This part is the fixed bearing on which a sprung wheel arm of a small tracked robot swings, through 37 degrees.

Measure from the outer face of the hull's side wall. An M4 screw passes through the wall and clamps the part against it, under a washer of 9 mm diameter. The arm's steel hub turns on the part: bore 6.00 mm, length 8 mm. The hub must not rub on the painted wall, so hold it 1 mm clear, and it must stay free to turn once the screw is tight.

In the worst case the wheel carries 72 N, 26.5 mm out from the wall. The pivot is greased at assembly, and floor dust will reach it. 6,000 a year.

A steel hub that swings slowly under edge load wants a bronze partner, so I turn the bush from phosphor bronze bar and part it off.

Its outside is 5.94 mm, 0.06 under the hub's bore. The length is 9.3 mm: a 1 mm flange, 8 mm for the hub and 0.3 mm of float, so the screw clamps the bush and never the hub. The bore is 4.1 mm, close round the M4 screw to keep as much wall as possible.

The flange is 9 mm across because it also holds the pivot upright. The moment at the wall is 72 x 26.5 = 1,900 N mm, and a ring of 9 by 4.1 mm stays shut under that if the screw pulls about 1,400 N, which an M4 can give. Where the tube leaves the flange, bending is 72 x 25.5 / 15.9 = 115 MPa, on top of about 100 from the clamping. The free end has a 0.3 mm chamfer to enter the hub.

The part in CadQuery (millimetres):

```python
"""Pivot bush."""

import cadquery as cq

EDGE = 0.3  # chamfer on small turned pieces
ARM_HUB_L = 8
BUSH_D, BUSH_BORE, BUSH_PLAY, BUSH_FLOAT = 6, 4.1, 0.06, 0.3
BUSH_FLANGE = (9, 1)
BUSH_L = BUSH_FLANGE[1] + ARM_HUB_L + BUSH_FLOAT


def collared_profile(collar, d, length, bore):
    """A collar on z = 0 and a chamfered spigot above it."""
    (collar_d, collar_l), r = collar, d / 2
    return [(bore / 2, 0), (collar_d / 2, 0), (collar_d / 2, collar_l), (r, collar_l), (r, length - EDGE), (r - EDGE, length), (bore / 2, length)]


PIVOT_BUSH = (BUSH_FLANGE, BUSH_D - BUSH_PLAY, BUSH_L, BUSH_BORE)
profile = collared_profile(*PIVOT_BUSH)

result = cq.Workplane("XZ").polyline(profile).close().revolve(360, (0, 0), (0, 1))
```
